- Lid on top of a robot vacuum's removable dust box. The user opens it 90° by hand to empty the box and change the filter.
- Datum: hinge axis; x forward, y across, heights upward.
- Hinge: slots 2.9 mm wide, from y ±30 to ±35, closed from above by a separate cap.
- Opening: x 7.9 to 74, y ±60.6. Seat round it at −0.3 mm; a 2 mm foam seal is glued to the lid.
- The lid lies in a recess 129 mm wide, from x 4 to the box's front at x 76. Nothing may stand above the box's top, at 2.9 mm.
- Catches: two fixed edges at x 61, y ±60.7, 12 mm wide, −10.1 mm high, with a finger hollow outboard of each.
- Filter: top at −8.6 mm, x 41 to 71, y ±50; it must not lift.
- Suction inside: 3,000 Pa. Dust; rinsed with water.
- 100,000 a year.

The box slides under a fixed roof, so the lid must lie flush. Its plate is 1.8 mm thick and ends 0.1 mm below the box's top. That leaves 1.3 mm for the 2 mm foam, a squeeze of 35 %.

I mould hinge barrel, pins and latches in one piece of ABS. The pins are 2.6 mm across and drop into their slots from above.

Beside the hinge the plate's rear edge lies at x 5.2, so that the lid swings clear of the recess. The recess's top edge, at x 4 and 2.9 mm up, is √(4² + 2.9²) = 4.94 mm from the axis. The plate's lower edge, 1.0 mm up, swings at √(5.2² + 1.0²) = 5.30 mm. That leaves the plate about 0.35 mm, and foam that ends at the same x 5.2 − 4.94 = 0.26 mm, of which the pins' play can take 0.15 mm. A plate that filled the recess to x 4.3 would overlap that edge by about 0.5 mm on its way open, and jam. The plate's round corners lie as far forward, for they swing past the recess's corners too.

The foam must follow the plate. I ask the seal's designer to move its rear edge and corners 0.9 mm forward, from x 4.3 to 5.2. Behind the opening 7.9 − 5.2 = 2.7 mm of foam remain to seal.

Each latch is 1.5 mm thick and bends over about 11.8 mm. The 0.6 mm catch strains it by 1.5 × 1.5 × 0.6/11.8² = 1 %. The barb holds on a 45° slope and leads in on a slimmer one, so the lid snaps shut and opens with an estimated 25 N. An ear beside each latch reaches over the finger hollow.

Suction pulls the lid inward with about 0.003 × 66.1 × 121.2 = 24 N. Two cross ribs stiffen the plate against this. Two deeper ribs end 0.1 mm above the filter and keep it down. Slides in the mould form the barbs.

CAD program (CadQuery, mm):

```python
"""Dust lid, drawn upside down: z grows downward from the robot's top, and x forward from its middle. The hinge axis lies at x = -139, z = 22.4."""

from math import radians, tan
import cadquery as cq

DRAFT = 0.6
BARB = 0.6
BOX_X = -63
BOX_WALL = 2
BOX_TOP_Z = 19.5
DUST_Y = 63
LID_REAR_X = -133.8  # the recess ends at -135; the gap lets the lid's rear edge swing past it
LID_T, LID_SEAT_Z, LID_HINGE, LID_PIN_D, LID_TONGUE = 1.8, 22.7, (-139, 22.4), 2.6, 30
LID_CATCH, LID_CATCH_W, LID_CATCH_Z = (-78, DUST_Y - 2.3), 10, 32.5
TRAY_X, TRAY_Y, TRAY_Z, TRAY_WALL, HEPA_T, FOAM_T = -99.5, 52, 43.5, 1.5, 8, 3
TRAY_GAP = 1.4


def rib(x0, x1, y0, y1, tip, root):
    """Sized at its tip; it thickens toward its root."""
    grow = 2 * (tip - root) * tan(radians(DRAFT))
    return (
        cq.Workplane("XY", origin=((x0 + x1) / 2, (y0 + y1) / 2, root))
        .rect(x1 - x0 + grow, y1 - y0 + grow)
        .extrude(tip - root, taper=DRAFT)
    )


BOX_INNER_X = BOX_X - BOX_WALL
TRAY_FRONT = BOX_INNER_X - TRAY_GAP
FOAM_Z = TRAY_Z - TRAY_WALL - FOAM_T
HEPA_Z = FOAM_Z - HEPA_T

hx, hz = LID_HINGE
z = BOX_TOP_Z + 0.1

lid = (
    cq.Workplane("XY", origin=(LID_REAR_X, 0, z))
    .box(BOX_X - LID_REAR_X, 2 * (DUST_Y + 1.2), LID_T, centered=(False, True, False))
    .edges("|Z and <X")
    .fillet(4)
)
tongue = (
    cq.Workplane("XZ")
    .moveTo(hx + 6, z)
    .lineTo(hx + 6, z + LID_T)
    .lineTo(hx + 1.7, z + LID_T)
    .lineTo(hx + 1.7, hz)
    .threePointArc((hx, hz + 1.7), (hx - 1.7, hz))
    .lineTo(hx - 1.6, z + 1.2)
    .lineTo(hx - 0.6, z)
    .close()
    .extrude(LID_TONGUE, both=True)
)
pin = cq.Workplane("XZ").moveTo(hx, hz).circle(LID_PIN_D / 2).extrude(LID_TONGUE + 4.7, both=True)
lid = lid.union(tongue).union(pin)

# Ribs that stiffen it and hold the filter down
side_rib = rib(TRAY_X + 4, TRAY_FRONT - 4, TRAY_Y - 4.8, TRAY_Y - 3.6, HEPA_Z - 0.1, z + 1)
lid = (
    lid.union(side_rib)
    .union(side_rib.mirror("XZ"))
    .union(rib(-86, -84.7, 4 - TRAY_Y, TRAY_Y - 4, LID_SEAT_Z + 4, z + 1))
    .union(rib(-117, -115.7, 5 - DUST_Y, DUST_Y - 5, LID_SEAT_Z + 4, z + 1))
)

# Two latches with 45 degree ramps, and an ear beside each to lift it by
(cx, cy), cz = LID_CATCH, LID_CATCH_Z + 0.05
ear = (
    cq.Workplane("XY", origin=(cx, DUST_Y + 2, z))
    .box(12, 6, LID_T, centered=(True, True, False))
    .edges("|Z")
    .fillet(1.5)
)
latch_sides = (
    cq.Workplane("XY", origin=(cx, 0, z + 1))
    .rect(LID_CATCH_W, 170)
    .extrude(40 - (z + 1), taper=DRAFT)
)
latch = (
    cq.Workplane("YZ", origin=(cx, 0, 0))
    .polyline([
        (cy - 1.8, z + 1),
        (cy - 0.3, z + 1),
        (cy - 0.3, cz - 0.3),
        (cy + BARB, cz + BARB),
        (cy + BARB, cz + BARB + 0.35),
        (cy - 0.6, cz + 2.8),
        (cy - 1.6, cz + 2.8),
    ])
    .close()
    .extrude(LID_CATCH_W, both=True)
    .intersect(latch_sides)
)
lid = lid.union(ear).union(ear.mirror("XZ")).union(latch).union(latch.mirror("XZ"))

result = lid
```
